This part is the axle on which a breaker's pole rocker swings by about 9°, 10,000 times, without being greased again. Two 5 mm ribs with 16 mm holes hold it, each between 17 and 22 mm from the rocker's middle, and the rocker turns on it by two PTFE-lined bushes of 16 mm bore, which reach from 1.6 to 16.6 mm on either side. It has to be pushed in from the side of the finished housing through a line of 17 mm holes, must not wander endways, and has 30 mm of room on each side of the middle; the closed contacts press the rocker on it with 4,320 N, and 4,500 are needed a year.

Anything wider than 17 mm can't get in, so the pivot has no head. It is a plain pin, 53 mm long, with a groove just outside each rib; a clip snapped into each from the front, once the pin is home, holds it endways. The ends stop 3.5 mm short of the room's limit.

At 15.94 mm it slides through ribs and bushes with 0.06 mm of play. Each bush presses with 2,160 N, 10.4 mm inside the middle of its rib: 2,160 × 10.4 / 398 mm³ = 56 MPa. The grooves, 12 mm at their root, lie outside the ribs, where nothing bends the pin.

Strength alone would allow a plain steel. But the bushes' thin lining wears quickly on a rough or dented pin, and every closing ends in a blow. So I take 42CrMo4, turn it, harden it and grind it without centres. Blackening gives some protection and adds hardly any thickness to the fit.

The part in FreeCAD (millimetres):

```python
"""Rocker pivot."""

import FreeCAD as App
import Part
from FreeCAD import Vector

RIB_X, RIB_T = 17, 5
PLAY = 0.2
RUNNING_FIT = 0.06
PIVOT_D = 16
PIVOT_CLIPS = [-RIB_X - RIB_T - PLAY - 1.3, RIB_X + RIB_T + PLAY]
E_CLIP = {4: (9, 0.7), 5: (11, 0.7), 6: (12, 0.7), 8: (16, 1), 12: (23, 1.3)}


def rod(d, z0, z1, edge=0.5):
    cylinder = Part.makeCylinder(d / 2, z1 - z0, Vector(0, 0, z0))
    rims = [e for e in cylinder.Edges if isinstance(e.Curve, Part.Circle)]
    return cylinder.makeChamfer(edge, rims)


def clip_grooves(shape, size, *heights):
    """DIN 6799 grooves round the z axis of the shape."""
    outside, t = E_CLIP[size]
    for z in heights:
        base = Vector(0, 0, z)
        ring = Part.makeCylinder(outside / 2, t + 0.05, base).cut(Part.makeCylinder(size / 2, t + 0.05, base))
        shape = shape.cut(ring)
    return shape


def make_rocker_pivot():
    pin = rod(PIVOT_D - RUNNING_FIT, PIVOT_CLIPS[0] - 3, 3 - PIVOT_CLIPS[0])
    return clip_grooves(pin, 12, *PIVOT_CLIPS)


result = make_rocker_pivot()
Part.show(result)
```
